Each end of a stage's thin steel dust strip has to be held down without being stretched. The part that does this is visible to the user, and 3,000 are needed a year.

- The strip is 0.1 mm thick and 50 mm wide, and lies on a flat aluminium face.
- Two M3 threads in that face sit 5 mm from the stage's end plane, 16 mm either side of the centreline. The strip's holes round them are 5 mm wide.
- The screws have flat heads of 7 mm diameter.
- Side lips stand 50.6 mm apart. At one end of the stage a plate rises from the end plane.
- The carriage comes no nearer than 15 mm to the end plane.
- The strip pulls with only a few newtons.
- Dust, chips and hand contact.

The pull is small. What matters is an even grip round oversized holes, so a flat plate does the job: 304 stainless, 1.2 mm thick, laser-cut and tumbled so that it has no burr to mark the strip or cut a hand.

It is 48 mm wide, which leaves 1.3 mm to each side lip and covers almost the whole strip. Along the stage it runs from 0.3 to 10 mm, clear of the end plate and 5 mm short of the carriage's nearest point. The 7 mm screw heads sit wholly on it.

Its own holes are 3.4 mm. The plate therefore stays put on the screws while the strip's 5 mm holes let the strip slide under it until the screws are tight. The two corners toward the carriage have 2 mm radii, the others 0.6 mm.

The model, in build123d:

```python
"""Strip clamp."""

from build123d import *

UP = (0, 0, 1)
SIDES = (-1, 1)
CLEAR = {3: 3.4, 4: 4.5, 5: 5.5}
BASE_L = 439
END_FIX_X = 5
CLAMP_SCREW_Y = 16
CLAMP_L, CLAMP_W, CLAMP_T, CLAMP_R, CLAMP_GAP = 10, 48, 1.2, 2, 0.3
CLAMP_OUTLINE = [(CLAMP_GAP, -CLAMP_W / 2, 0.6), (CLAMP_L, -CLAMP_W / 2, CLAMP_R), (CLAMP_L, CLAMP_W / 2, CLAMP_R), (CLAMP_GAP, CLAMP_W / 2, 0.6)]
STRIP_HOLES = [(x, i * CLAMP_SCREW_Y) for x in (END_FIX_X, BASE_L - END_FIX_X) for i in SIDES]
SUNK = (Align.CENTER, Align.CENTER, Align.MAX)


def section(corners, plane=Plane.YZ):
    """A sketch through corners (u, v) or (u, v, radius)."""
    with BuildSketch(plane) as sketch:
        Polygon(*[c[:2] for c in corners], align=None)
        for u, v, radius in (c for c in corners if len(c) == 3):
            fillet(sketch.vertices().sort_by_distance((u, v, 0))[0], radius)
    return sketch.sketch


def entering(point, way):
    """A place whose -z runs along way: a hole's mouth, a screw's seat."""
    return Plane(origin=point, z_dir=-Vector(way)).location


def bore(points, way, d, depth, lead_in=0.0):
    with Locations(*[entering(p, way) for p in points]):
        Cylinder(d / 2, depth, align=SUNK, mode=Mode.SUBTRACT)
        if lead_in:
            Cone(d / 2, d / 2 + lead_in, lead_in, align=SUNK, mode=Mode.SUBTRACT)


with BuildPart() as clamp:
    extrude(section(CLAMP_OUTLINE, Plane.XY), CLAMP_T)
    bore([(x, y, 0) for x, y in STRIP_HOLES[:2]], UP, CLEAR[3], CLAMP_T)

result = clamp.part
```
